At the end of a robot's base travel a pin pushes a steel lever against a fixed stop. The lever is 20 mm thick with a reamed 20 mm bore, and swings 30° each way on the piece wanted here. That piece stands on a machined iron face, held down by an M12 screw of class 12.9 on the pivot's axis. The lever must stay free to swing when the screw is tight, and must not lift off. Most of the 36 kN stop force goes straight into the fixed stop; about 10 kN reaches the pivot. Make 400 a year for a dusty hall.

The screw has to clamp something other than the lever, so this is a shouldered sleeve. Its body is 21 mm long under a 5 mm collar, which leaves the 20 mm lever 1 mm of end play however hard the screw is tightened. The collar is 30 mm across and overlaps the lever's bore by 5 mm all round, so the lever can't climb off.

The body is 19.92 mm in the 20 mm bore, free enough to swing with some dirt in it. A 13.5 mm hole clears the M12. On the projected area of 20 × 20 mm, 10 kN is only 25 MPa. The screw loads the sleeve far harder: at full torque a class 12.9 M12 pulls about 72 kN, and on the body's 168 mm² that is 427 MPa. Normalised C45 yields at about 305 MPa, and a crushed body could swell through its 0.08 mm of play and grip the lever. So the bar is 42CrMo4, quenched and tempered, which yields at about 750 MPa in this size, turned and blackened.

The model, in OpenSCAD:

```openscad
// Stop sleeve.

$fn = 96;

LEAD_IN = 0.5;
PLAY = 0.04;  // comes off a spigot
CLEARANCE = 13.5;  // M12

spigot_d = 20 - 2 * PLAY;
collar_d = 30;
shoulder = 21;
length = 26;

module stop_sleeve() {
    spigot_r = spigot_d / 2;
    collar_r = collar_d / 2;
    bore_r = CLEARANCE / 2;

    rotate_extrude()
        polygon([
            // outside
            [spigot_r - LEAD_IN, 0],
            [spigot_r, LEAD_IN],
            [spigot_r, shoulder],
            [collar_r - LEAD_IN, shoulder],
            [collar_r, shoulder + LEAD_IN],
            [collar_r, length - LEAD_IN],
            [collar_r - LEAD_IN, length],
            // bore
            [bore_r + LEAD_IN, length],
            [bore_r, length - LEAD_IN],
            [bore_r, LEAD_IN],
            [bore_r + LEAD_IN, 0]
        ]);
}

stop_sleeve();
```
